This short arm joins a wrench's shaft to its swivelling ratchet head. Distances run from the hinge axis.

- Shaft clevis: slot 6.6 mm wide, floor 6.2 mm behind the axis, ears rounded to 5.5 mm about it; screw shoulder 4.9 mm. Swings at least 85 degrees each way, held in steps by a 5 mm ball pressed on with 48 N.
- Head: on a parallel axis 70 to 80 mm away, 23.6 mm across its flats. Its corners sweep 12.3 mm about that axis. The 6.3 mm drive square turns at least 90 degrees either side of in line, and any angle must hold.
- Pivot pins: two, 3.82 mm, with heads 4.5 by 0.6 mm.
- Clamp screw: head 6.8 by 3 mm, shoulder 5.2 by 3 mm, M5 beyond.
- Passes a 35 mm well.
- 62 N m proof, twisting or sideways; 15 N m for 50,000 strokes.
- Oily, damp; 8,000 yearly.

Holding any head angle needs friction, so the arms must close on the head. A 0.8 mm slit runs from the fork back to 22 mm from the hinge, which lets the clamp screw at 52.5 mm draw them in. The screw's shoulder sits in one half and its thread in the other, so it also keys them.

The axes are 75.5 mm apart. The fork is 31 mm wide, with arms 3.7 by 12.5 mm, and its crotch has a 12.6 mm radius, 0.3 mm clear of the head's corners. The square reaches 139 degrees either side.

The tongue is 6.5 mm wide. Nine notches, 24 degrees apart and 0.3 mm deep, take the ball.

It is forged from 42CrMo4, milled, slit, hardened and chromed; the pin holes are finished after hardening, for their 0.02 mm press fit.

The slit costs strength: twisted, a 10 mm shank would yield from an estimated 50 N m, not 62; sideways, it would leave little margin. So the shank is 12 mm thick: strength goes with the cube of the diameter, so it yields from about 50 × 1.2³ = 86 N m. The fork's flats are 12.5 mm apart, so that they don't cut into the shank. The slit base is less sure: beside the clamp screw's 7 mm head bore its walls are only 2.7 mm thick at the screw's seat, and thin out to nothing at the rim, as the base is round. So a sample must take 62 N m, twisted and sideways, before the run.

The model, in FreeCAD:

```python
"""Link. The clamp screw, set to about 0.6 N m, narrows the slit, so that the fork's pads squeeze the head; it also keys the halves together."""

import FreeCAD as App
import Part
from FreeCAD import Vector
from math import atan2, cos, pi, radians, sin, sqrt, tan

FORK_EDGE = 0.8
LINK_L, SHANK_D = 75.5, 12
COLLAR_D, COLLAR_END, COLLAR_CONE = 11, 9, 3.5
TONGUE_W, TONGUE_R, CHEEK_END, CHEEK_R = 6.5, 5.25, 8.2, 2.2
BASE_D, BASE_START, BASE_END, BASE_CONE = 14.5, 45.5, 58, 5
FORK_W, FORK_T, FORK_FLARE, FORK_R = 31, 12.5, 11, 15  # the flats clear the shank, so that no step weakens it
CROTCH_R, FORK_GAP, PAD_BLEND = 12.6, 23.6, 6
SLIT_W, SLIT_END = 0.8, 22
SAW_D, SAW_OFFSET = 40, 17  # the slit ends in the saw's arc
CLAMP_X = 52.5
FIT = 0.1
JOINT_BORE = 5
HEAD_BORE = 7
CLAMP_SEAT, CLAMP_BORE = 3.7, 5.3  # the clamp screw's head and shoulder lie in the far half
HINGE_SCREW = {"head": 6.8, "height": 3, "socket": 1.8, "shoulder": JOINT_BORE - FIT, "plain": 10, "m": 4, "pitch": 0.7, "length": 14.3}  # its shank
CLAMP_SCREW = {**HINGE_SCREW, "shoulder": CLAMP_BORE - FIT, "plain": 3, "m": 5, "pitch": 0.8, "length": 10.6}
HINGE_BALL_D = 5
NOTCHES, NOTCH_PITCH, NOTCH_DEPTH = 9, 24, 0.3
PIN_SINK_D = 4.7
PIN_HOLE = 3.8
PIN_HEAD_H = 0.6
NOTCH_R = TONGUE_R - NOTCH_DEPTH + HINGE_BALL_D / 2
NOTCH_END = NOTCH_PITCH * (NOTCHES - 1) / 2
SAW_X = SLIT_END + sqrt((SAW_D / 2) ** 2 - (SAW_OFFSET - SHANK_D / 2) ** 2)

ORIGIN = Vector(0, 0, 0)
X, Y, Z = Vector(1, 0, 0), Vector(0, 1, 0), Vector(0, 0, 1)


LINK_SECTION = [
    (-COLLAR_D, 0), (-COLLAR_D, COLLAR_D / 2), (COLLAR_END, COLLAR_D / 2, 3), (COLLAR_END + COLLAR_CONE, SHANK_D / 2, 8),
    (BASE_START - BASE_CONE, SHANK_D / 2, 3), (BASE_START, BASE_D / 2, 1.5), (BASE_END, BASE_D / 2, 3),
    (BASE_END + FORK_FLARE, FORK_W / 2, FORK_R), (LINK_L + FORK_T, FORK_W / 2), (LINK_L + FORK_T, 0)]


def outline(corners):
    """A closed outline; a third number rounds its corner."""
    points = [Vector(corner[0], 0, corner[1]) for corner in corners]
    edges = []
    last = points[0]
    for i in range(1, len(corners)):
        point = points[i]
        if len(corners[i]) == 3:
            radius = corners[i][2]
            back = (points[i - 1] - point).normalize()
            ahead = (points[i + 1] - point).normalize()
            half = back.getAngle(ahead) / 2
            reach = radius / tan(half)
            middle = point + (back + ahead).normalize() * (radius / sin(half) - radius)
            start, end = point + back * reach, point + ahead * reach
            edges.append(Part.LineSegment(last, start).toShape())
            edges.append(Part.Arc(start, middle, end).toShape())
            last = end
        else:
            edges.append(Part.LineSegment(last, point).toShape())
            last = point
    edges.append(Part.LineSegment(last, points[0]).toShape())
    return Part.Face(Part.Wire(edges))


def flattened(section, start, centre, thickness):
    """A round shape with two flats from start on, which close in a half round about centre."""
    end = centre + 2 * thickness
    top = Vector(centre, 0, thickness / 2)
    bottom = Vector(centre, 0, -thickness / 2)
    round_end = Part.Arc(top, Vector(centre + thickness / 2, 0, 0), bottom).toShape()
    border = Part.makePolygon([
        bottom,
        Vector(start, 0, -thickness / 2),
        Vector(start, 0, -FORK_W),
        Vector(end, 0, -FORK_W),
        Vector(end, 0, FORK_W),
        Vector(start, 0, FORK_W),
        Vector(start, 0, thickness / 2),
        top,
    ])
    waste = Part.Face(Part.Wire([round_end] + border.Edges))
    waste = waste.translated(Y * -FORK_W).extrude(Y * (2 * FORK_W))
    return outline(section).revolve(ORIGIN, X, 360).cut(waste)


def sawn_slit():
    saw = Part.makeCylinder(SAW_D / 2, SLIT_W, Vector(SAW_X, -SLIT_W / 2, SAW_OFFSET), Y)
    rest = Part.makeBox(
        LINK_L + SAW_D / 2 - SAW_X, SLIT_W, 2 * SAW_OFFSET,
        Vector(SAW_X, -SLIT_W / 2, -SAW_OFFSET))
    return saw.multiFuse([saw.mirror(ORIGIN, Z), rest]).removeSplitter()


def rim(body, centre, thickness):
    """The edges along the flats and round the end, without those of the slit."""
    edges = []
    for edge in body.Edges:
        c = edge.CenterOfMass
        if abs(c.y) < SLIT_W or abs(c.x - centre) < 0.1:
            continue
        if c.x > centre or abs(abs(c.z) - thickness / 2) < 0.001:
            edges.append(edge)
    return edges


def fork_opening():
    blend_y = FORK_GAP / 2 - PAD_BLEND
    blend_x = sqrt((CROTCH_R - PAD_BLEND) ** 2 - blend_y ** 2)
    angle = atan2(blend_y, -blend_x)
    end = LINK_L + 2 * CROTCH_R
    upper = Part.Circle(Vector(LINK_L - blend_x, blend_y, 0), Z, PAD_BLEND)
    crotch = Part.Circle(Vector(LINK_L, 0, 0), Z, CROTCH_R)
    lower = Part.Circle(Vector(LINK_L - blend_x, -blend_y, 0), Z, PAD_BLEND)
    pads = Part.makePolygon([
        Vector(LINK_L - blend_x, -FORK_GAP / 2, 0),
        Vector(end, -FORK_GAP / 2, 0),
        Vector(end, FORK_GAP / 2, 0),
        Vector(LINK_L - blend_x, FORK_GAP / 2, 0),
    ])
    wire = Part.Wire([
        upper.toShape(pi / 2, angle),
        crotch.toShape(angle, 2 * pi - angle),
        lower.toShape(2 * pi - angle, 3 * pi / 2),
    ] + pads.Edges)
    return Part.Face(wire).translated(Z * -FORK_T).extrude(Z * (2 * FORK_T))


def tongue_end():
    """What is cut from the tongue's end, seen along the hinge."""
    end = NOTCH_R * cos(radians(180 - NOTCH_END))
    waste = Part.makeBox(
        2 * COLLAR_D, 2 * FORK_W, 2 * COLLAR_D,
        Vector(end - 2 * COLLAR_D, -FORK_W, -COLLAR_D))
    tongue = Part.makeCylinder(TONGUE_R, 2 * FORK_W, Vector(0, -FORK_W, 0), Y)
    notch = Part.makeCylinder(HINGE_BALL_D / 2, 2 * FORK_W, Vector(-NOTCH_R, -FORK_W, 0), Y)
    notches = [notch.rotated(ORIGIN, Y, i * NOTCH_PITCH - NOTCH_END) for i in range(NOTCHES)]
    return waste.cut(tongue).multiFuse(notches)


# the slit comes before the rounding, which ends at its walls
link = flattened(LINK_SECTION, LINK_L / 2, LINK_L, FORK_T).cut(sawn_slit())
link = link.makeFillet(FORK_EDGE, rim(link, LINK_L, FORK_T))
link = link.cut(fork_opening())

cheek = Part.makeBox(
    2 * COLLAR_D, COLLAR_D, 2 * COLLAR_D,
    Vector(CHEEK_END - 2 * COLLAR_D, TONGUE_W / 2, -COLLAR_D))
upright = [e for e in cheek.Edges if abs(e.tangentAt(e.FirstParameter).z) > 0.9]
cheek = cheek.makeFillet(CHEEK_R, upright)
link = link.cut(cheek).cut(cheek.mirror(ORIGIN, Y))

link = link.cut(tongue_end())
link = link.cut(Part.makeCylinder(JOINT_BORE / 2, 2 * FORK_W, Vector(0, -FORK_W, 0), Y))

link = link.cut(Part.makeCylinder(PIN_HOLE / 2, 2 * FORK_W, Vector(LINK_L, -FORK_W, 0), Y))
for side in (-1, 1):
    seat = Vector(LINK_L, side * (FORK_W / 2 - PIN_HEAD_H), 0)
    link = link.cut(Part.makeCylinder(PIN_SINK_D / 2, FORK_W, seat, Y * side))

clamp = Vector(CLAMP_X, 0, 0)
link = link.cut(Part.makeCylinder(CLAMP_BORE / 2, BASE_D, clamp, Y))
link = link.cut(Part.makeCylinder(HEAD_BORE / 2, BASE_D, clamp + Y * CLAMP_SEAT, Y))
link = link.cut(Part.makeCylinder(CLAMP_SCREW["m"] / 2, BASE_D, clamp, Y * -1))  # tapped in the near half

result = link
Part.show(result)
```
